This piece is a smooth cover that also ties two separate supports together on a toy robot. One closes the top of the front bumper, the other bridges the rear deck.

- It spans two by three steps of an 8.0 mm grid and is one layer, 3.2 mm, high.
- On the bumper it is held by two studs in one row, 16 mm apart.
- On the deck it is held by four studs, at the corners of a 16 × 8 mm rectangle, on two stacks that could otherwise spread.
- Studs are 4.88 mm across and 1.7 mm high.
- The top is touched and seen: nothing may stand up from it.
- Pieces beside it keep to the same grid. A child must be able to prise it off.
- 100,000 a year, two in each robot.

With only two studs on the bumper, the grip has to come from each stud alone. The hollow underside measures 20.8 × 12.8 mm and has two 6.5 mm tubes. Each stud is pinched between a wall and a tube, about 0.08 mm tight. On the deck the same walls and tubes stop the two stacks from spreading.

The top is a plain 1.2 mm roof. That leaves a 2.0 mm recess, so the 1.7 mm studs do not bottom and the edges sit flat. The outside is 23.8 × 15.8 mm, 0.2 mm less than the grid, which lets the piece go in beside others. The child prises it off by its square lower edge.

I choose ABS for its stiffness and clean surface, and injection moulding for the fits. Hollow tubes and 1.5 mm walls keep sink marks off the visible face.

The model, in build123d:

```python
"""Tile 2x3."""

import math
from functools import cache
from build123d import *

GRID, GAP = 8, 0.2
PLATE_H = 3.2
ROOF = 1.2
STUD_D = 4.88
STUD_H = 1.7
SOCKET, SOCKET_H = 4.8, 2.0
TUBE_D, TUBE_BORE = 6.5, 4.6  # under plates and bricks
LEAD_IN = 0.3
DRAFT = 0.6  # on deep walls
SLOPE = math.tan(math.radians(DRAFT))
CUT = Mode.SUBTRACT


@cache
def turned(*profile):
    """A body of revolution about z from (radius, z) points."""
    with BuildPart() as body:
        with BuildSketch(Plane.XZ):
            Polygon(*profile, align=None)
        revolve(axis=Axis.Z)
    return body.part


def post(d, z0, z1):
    """A round post or core from z0 to z1 that narrows toward z1 by the draft."""
    return turned((0, z0), (d / 2, z0), (d / 2 - SLOPE * abs(z1 - z0), z1), (0, z1))


def stud():
    r = STUD_D / 2
    return turned((0, -0.1), (r, -0.1), (r, STUD_H - LEAD_IN), (r - LEAD_IN, STUD_H), (0, STUD_H))


def underside(long, wide):
    return long * GRID - GRID + SOCKET, wide * GRID - GRID + SOCKET


@cache
def block(long, wide, height=PLATE_H, studs=True):
    """A plate, tile or brick, long studs along x; studs grip between its walls and its tubes or pegs."""
    draft, room = DRAFT * (height > PLATE_H), height - ROOF
    with BuildPart() as body:
        with BuildSketch():
            Rectangle(long * GRID - GAP, wide * GRID - GAP)
        extrude(amount=height, taper=draft)
        with BuildSketch():
            Rectangle(*underside(long, wide))
        extrude(amount=room, taper=draft, mode=CUT)
        if wide > 1:
            with GridLocations(GRID, GRID, long - 1, wide - 1):
                add(post(TUBE_D + 2 * SLOPE * (room - SOCKET_H), room, 0))
                add(post(TUBE_BORE, 0, room), mode=CUT)
        elif long > 1:
            with GridLocations(GRID, GRID, long - 1, 1):
                add(post(GRID - SOCKET + 2 * SLOPE * (room - 1), room, 0))
        if studs:
            with Locations((0, 0, height)), GridLocations(GRID, GRID, long, wide):
                add(stud())
    return body.part


result = block(3, 2, studs=False)
```
